A generator set stands on a welded steel base 8 m long. This part closes the base at its discharge end and ties the two side rails together. Sizes are from the base's centre line and the underside of the rails.

- The rails are outward-facing channels, 220 mm high and 8 mm thick. The inner faces of their webs are at ±1,169 mm. Their lower flanges reach ±1,265 mm and their upper flanges ±1,225 mm. Both rails end square against this part and must be joined to it permanently.
- Give a guide-rope eye at each side, outboard of the web and between the flanges, for a 40 mm shackle pin. Hand-held ropes pull up to 1 kN each while the set hangs from the crane.
- Nothing may stand above the rails, or beyond ±1,295 mm, the road limit.
- It stands outdoors in rain.
- 300 a year.

The part has to cover two channel ends and offer two eyes, all in one plane, so a flat plate does it. It is laser-cut from 10 mm S235, welded to the rails and painted.

The bottom edge is 2,530 mm wide, to the ends of the lower flanges. The sides swell to ±1,282 mm to leave metal round the eyes, then slope back to ±1,225 mm at the top, flush with the upper flanges. The outer corners are rounded at 30 and 40 mm.

The eyes are 45 mm holes at ±1,230 mm and mid-height, 110 mm up. They open into the hollow of the channel, so a shackle can pass behind the plate. The metal outboard of each is 1,282 - 1,230 - 22.5 = 29.5 mm wide. At 1 kN on a 40 mm pin the bearing stress is only 1,000 / (40 x 10) = 2.5 MPa.

The model, in CadQuery:

```python
"""Base front end."""

import cadquery as cq

FOOT_Y = 1265
EYE_D = 45
BASE_H = 220
BASE_END_T = 10
BASE_LUG_Y = 1282
BASE_BOLT_Y = 1230
WALL_Y = 1225
SIDES = (-1, 1)  # right, left

half = [(FOOT_Y, 0), (BASE_LUG_Y, 50), (BASE_LUG_Y, BASE_H - 60), (WALL_Y, BASE_H)]

end = (
    cq.Workplane("YZ")
    .polyline(half + [(-y, z) for y, z in reversed(half)])
    .close()
    .extrude(BASE_END_T)
)
end = end.edges("|X").filter(lambda e: abs(e.Center().z - 50) < 0.1).fillet(30)
end = end.edges("|X").filter(lambda e: abs(e.Center().z - (BASE_H - 60)) < 0.1).fillet(40)

bolt_holes = (
    cq.Workplane("YZ")
    .pushPoints([(s * BASE_BOLT_Y, BASE_H / 2) for s in SIDES])
    .circle(EYE_D / 2)
    .extrude(BASE_END_T)
)

result = end.cut(bolt_holes)
```
